A robot's welding torch is held beside its axis by one support, which is yours to design. Datum: torch axis, with z measured from the robot's tool flange; x is across.

- Foot: stands on an adapter at z = 12. Two M6 screws come up through it at x = ±7, y = −31, and reach 10.5 mm beyond its face.
- Clamp: z = 68 to 104. It has a groove 32.2 mm wide whose floor is at y = −24, with two M4 threads at x = ±11.5, z = 86, 7.2 mm deep.
- Torch lug: 14 mm wide, face at y = −24, one M4 thread at x = 0, z = 178.

If the torch is blocked, 100 N acts sideways at z = 428. Hot spatter is normal. The arm counts against the payload. We build 1,000 a year.

The clamp and the torch lug meet the arm on one plane, y = −24, and the foot's screws stand only 7 mm behind it, so a flat bar does the job. It is milled from 6061-T6, which is light and takes threads, and then anodised.

The bar is 32 mm wide to fill the clamp's groove, which keeps the torch square to it. It is 14 mm thick, so its middle falls at y = −31, in line with the two M6 screws; their threads go 13 mm up into its end. From z = 120 it tapers to 20 mm, and it ends at z = 196, past the torch lug.

The weakest place is at the clamp's two 4.5 mm holes, where 23 mm of width remain. Bending there is 100 × 342 = 34,200 N mm on 23 × 14² / 6 = 751 mm³, or 46 MPa, far below the alloy's yield. M4 × 20 screws pass through the 14 mm and leave 6 mm of thread in the clamp.

The model, in OpenSCAD:

```openscad
/*
Torch arm, drawn lying flat: x is across, y is the brief's z, measured from the tool flange,
and z is the thickness, from the face at the brief's y = -24 (z = 0) to its y = -38 (z = 14).
*/

$fn = 96;
eps = 0.01;

PITCH = 1;      // M6
CLEAR = 4.5;    // M4

ADAPTER_T = 12;
TORCH_ARM_T = 14;
CLAMP_Z = 68;
CLAMP_H = 36;
TORCH_LUG_Z = 178;
TORCH_ARM_SCREWS = [-7, 7];
TORCH_ARM_HOLES = [[-11.5, CLAMP_Z + CLAMP_H / 2], [11.5, CLAMP_Z + CLAMP_H / 2], [0, TORCH_LUG_Z]];

half_width = 16;
taper_start = 120;
tip_half_width = 10;
tip = 196;
tip_r = 6;

module torch_arm_outline() {
    taper = (half_width - tip_half_width) / (tip - taper_start);
    tip_x = tip_half_width + tip_r * (taper - sqrt(1 + taper * taper));

    hull() {
        translate([-half_width, ADAPTER_T])
            square([2 * half_width, taper_start - ADAPTER_T]);
        for (x = [-tip_x, tip_x])
            translate([x, tip - tip_r])
                circle(r = tip_r);
    }
}

// A tapped hole going up from z = 0, with its tap drill's conical end.
module tapped(m, pitch, depth) {
    core = m - pitch;
    end = depth + 2 * pitch;

    rotate_extrude()
        polygon([
            [0, -eps],
            [m / 2, -eps],
            [m / 2, depth],
            [core / 2, depth],
            [core / 2, end],
            [0, end + core / 2 * tan(20)]
        ]);
}

difference() {
    linear_extrude(TORCH_ARM_T)
        torch_arm_outline();

    // clamp and torch
    for (at = TORCH_ARM_HOLES)
        translate([at[0], at[1], -eps])
            cylinder(d = CLEAR, h = TORCH_ARM_T + 2 * eps);

    // adapter
    for (x = TORCH_ARM_SCREWS)
        translate([x, ADAPTER_T, TORCH_ARM_T / 2])
            rotate([-90, 0, 0])
                tapped(6, PITCH, 13);
}
```
